The conductivity cell on top of an ocean float is a slender, fragile column. It needs a guard against knocks from ropes, hands and ice that still lets water reach it freely.

- The guard stands on the shoulder of the sensor's base, the datum, round a spigot 43.7 mm across and 21 mm high.
- The spigot has four M3 threads at quarter turns, 15 mm above the shoulder.
- The cell is up to 26 mm across, and its intake ends 199 mm above the shoulder. The guard must stand at least 10 mm higher.
- Neighbours on the float limit it to 52 mm across.
- Nothing sharp may be left to cut a rope.
- Depth 2000 m, four years in the sea.
- 720 a year.

A drawn tube of 48 by 44 mm slips over the spigot with 0.3 mm of play and keeps 2 mm inside the room limit. It is flooded, so depth puts no load on its 2 mm wall. At 220 mm it stands 21 mm above the intake.

Water comes in through sixteen slots, four rows of four, each 40 by 15 mm with its length along the tube. At a pitch of 49 mm they leave 9 mm bridges between slots, and strips about 21 mm wide between rows to take a knock. The lowest slots start 23 mm up, clear of the spigot and of the four 3.4 mm screw holes. Those stand 27 degrees off the rows, under solid strips.

I use 6061-T6, which slots cleanly and can be anodised against the sea. The tube is faced to length, slotted in V-blocks and drilled in a jig. The slots leave many edges, so the guard is tumbled before anodising rather than filed by hand.

The model, in CadQuery:

```python
"""CTD guard."""

import cadquery as cq

GUARD_D, GUARD_BORE, GUARD_L = 48, 44, 220
GUARD_SLOT_L, GUARD_SLOT_W, GUARD_SLOT_FIRST, GUARD_SLOT_PITCH, GUARD_SLOTS = 40, 15, 43, 49, 4
GUARD_ROW_ANGLES = (-37, 53, 143, 233)
GUARD_SCREW_H, GUARD_SCREW_ANGLES = 15, (-64, 26, 116, 206)
CLEAR = {3: 3.4, 4: 4.5, 5: 5.5, 6: 6.6}

GUARD_SLOT_Z = [GUARD_SLOT_FIRST + GUARD_SLOT_PITCH * k for k in range(GUARD_SLOTS)]

part = (
    cq.Workplane("XY")
    .circle(GUARD_D / 2)
    .extrude(GUARD_L)
    .faces("<Z").edges().chamfer(0.5)
    .faces(">Z").edges().chamfer(1)
    .faces(">Z").workplane(origin=(0, 0, GUARD_L)).hole(GUARD_BORE)
)

for plane in ("YZ", "XZ"):
    slots = (
        cq.Workplane(plane)
        .pushPoints([(0, z) for z in GUARD_SLOT_Z])
        .slot2D(GUARD_SLOT_L, GUARD_SLOT_W, 90)
        .extrude(GUARD_D, both=True)
    )
    part = part.cut(slots)

screw = cq.Workplane("YZ", origin=(0, 0, GUARD_SCREW_H)).circle(CLEAR[3] / 2).extrude(GUARD_D)
for angle in GUARD_SCREW_ANGLES:
    part = part.cut(screw.rotate((0, 0, 0), (0, 0, 1), angle - GUARD_ROW_ANGLES[0]))

result = part
```
